We need the hub of a mower's rear caster, built as two pieces per wheel, so 100,000 pieces a year. The colour shows on both sides of the wheel.

Datum: the wheel's middle plane, on its axis, z outward.
- Tyre: solid rubber, 66 mm wide, made to be stretched over a diameter of 68 mm at its edges and 67.2 in the middle. It must not creep off sideways.
- Bearings: one 608 (8 × 22 × 7 mm) on each side, at z 22 to 29. The axle's shoulder stops the inner ring at 22; the hub must stop the outer ring at 29.
- Axle: 11 mm across between the bearings, 8 mm outside them.
- Fork: its cheeks stand at z = ±39.

At worst the wheel takes 100 N upward and 100 N level. Mud, hose water and sun.

The bearings go in from the inside and the tyre sits between two flanges, so the hub has to split. I split it in the middle plane into two identical halves: one mould, and no left or right to mix up. Once welded together they trap tyre, bearings and axle. The axle has to go in before the weld, for its 11 mm middle can't pass an 8 mm bearing.

The tyre already surrounds the joint, so it must be welded by ultrasound, which needs a ridge to melt: two flat faces would melt unevenly and hold only in patches. So the joint face has a pointed ridge, 0.4 mm high and 0.8 mm wide at its foot, along just under half of its circle. Each half lays its ridge on the other's flat part, and one mould still does. That holds only if the halves are turned rightly to each other, and the tyre hides the joint. So the web's outer face also has a small dent, 3 mm across and 0.5 mm deep, at an angle 3.6° past one end of the ridge. It leaves 2 mm of web. The halves are welded with their two dents in line, one straight behind the other: a pin in the welding nest enters the lower dent, and the upper one is turned to a mark on the nest. The two ridges end 4 mm short of each other, so the dents may be 2.6 mm out of line before ridge lies on ridge.

Each half is ASA, coloured through. Its outside grows from 67.2 mm at the joint to 68 at the flange, as the tyre wants and as the mould's draft needs. The flange is 72 mm across and stands 2 mm above the tyre's seat. It ends at z = 36, 3 mm short of the fork.

The bearing presses into a seat of 21.9 to 21.8 mm. Outside it a lip with a 17 mm hole stops the ring and clears the axle. Both loads together make 141 N, or about 71 N per bearing: 71 / (22 × 7) = 0.5 MPa, little for the plastic. Walls are about 2.5 to 3.5 mm, joined by a web near the outer face; the lip is 4 mm thick.

The part in build123d (millimetres):

```python
"""Caster hub. One of two like halves, which meet at z = 0 and clamp the tyre."""

import math
from build123d import *

BLEND = 1.5
CASTER_W = 72
TYRE_W = 66
CASTER_BORE = 68


def outline(corners, inset=0, z=0):
    """The outline through corners (x, y, radius), moved inward by inset."""
    if sum(a[0] * b[1] - b[0] * a[1] for a, b in zip(corners, corners[1:] + corners[:1])) < 0:
        corners = corners[::-1]
    spots, arcs = [Vector(x, y, z) for x, y, _ in corners], []
    for k, spot in enumerate(spots):
        come, go = (spot - spots[k - 1]).normalized(), (spots[(k + 1) % len(spots)] - spot).normalized()
        turn = math.atan2(come.cross(go).Z, come.dot(go))
        inward = Vector(-come.Y - go.Y, come.X + go.X).normalized()
        spot = spot + inward * (inset / math.cos(turn / 2))
        r = max(corners[k][2] - math.copysign(1, turn) * inset, 0.4) if corners[k][2] else 0
        run = r * abs(math.tan(turn / 2))
        arcs.append((spot - come * run, spot + inward * math.copysign(r / math.cos(turn / 2) - r, turn), spot + go * run, r))
    edges = []
    for (start, middle, end, r), following in zip(arcs, arcs[1:] + arcs[:1]):
        edges += [Edge.make_three_point_arc(start, middle, end)] if r else []
        edges.append(Edge.make_line(end, following[0]))
    return Wire(edges)


def spun(profile, at=(0, 0)):
    """A section (r, z) turned about an upright axis. A third number rounds that corner."""
    if any(len(corner) == 3 for corner in profile):
        section = Plane((*at, 0), x_dir=(1, 0, 0), z_dir=(0, -1, 0)) * outline([(*corner, 0)[:3] for corner in profile])
    else:
        section = Wire.make_polygon([(at[0] + r, at[1], z) for r, z in profile])
    return Solid.revolve(Face(section), 360, Axis((*at, 0), (0, 0, 1)))


CASTER_BEARING = 22
# Height of the ridge that melts in the ultrasonic weld, and the gap between its end and that of the other half's ridge
RIDGE_H, RIDGE_GAP = 0.4, 4
DENT_D, DENT_DEPTH = 3, 0.5

r, edge, seat = CASTER_BORE / 2, CASTER_W / 2, CASTER_BEARING + 7
with BuildPart() as hub:
    add(spun([(r - 0.4, 0), (r, TYRE_W / 2), (r + 2, TYRE_W / 2), (r + 1.9, edge - 0.5), (r - 2, edge), (r - 6, edge - 4), (15, edge - 5), (13, edge - 3), (8.6, edge - 3), (8.5, seat), (10.88, seat), (10.95, CASTER_BEARING), (11.5, CASTER_BEARING - 1),
              (13.4, CASTER_BEARING - 1), (13.6, edge - 7.5, BLEND), (r - 5, edge - 6.5), (r - 3.5, edge - 5), (r - 3.1, 0)]))
    # The ridge is pointed at 90 degrees, and stands on the middle of the joint face on the side of +y
    joint_r = r - 1.75
    add(spun([(joint_r - 1, 1 - RIDGE_H), (joint_r, -RIDGE_H), (joint_r + 1, 1 - RIDGE_H)]).split(Plane((0, RIDGE_GAP / 2, 0), z_dir=(0, 1, 0)), Keep.TOP))
    # A dent on +x, halfway out on the web. With both halves' dents in line, each ridge meets a flat
    web_r, floor = (15 + r - 6) / 2, edge - 4.5 - DENT_DEPTH
    add(spun([(0, floor), (DENT_D / 2 - DENT_DEPTH, floor), (DENT_D / 2 - DENT_DEPTH + 1, floor + 1), (0, floor + 1)], (web_r, 0)), mode=Mode.SUBTRACT)

result = hub.part
```
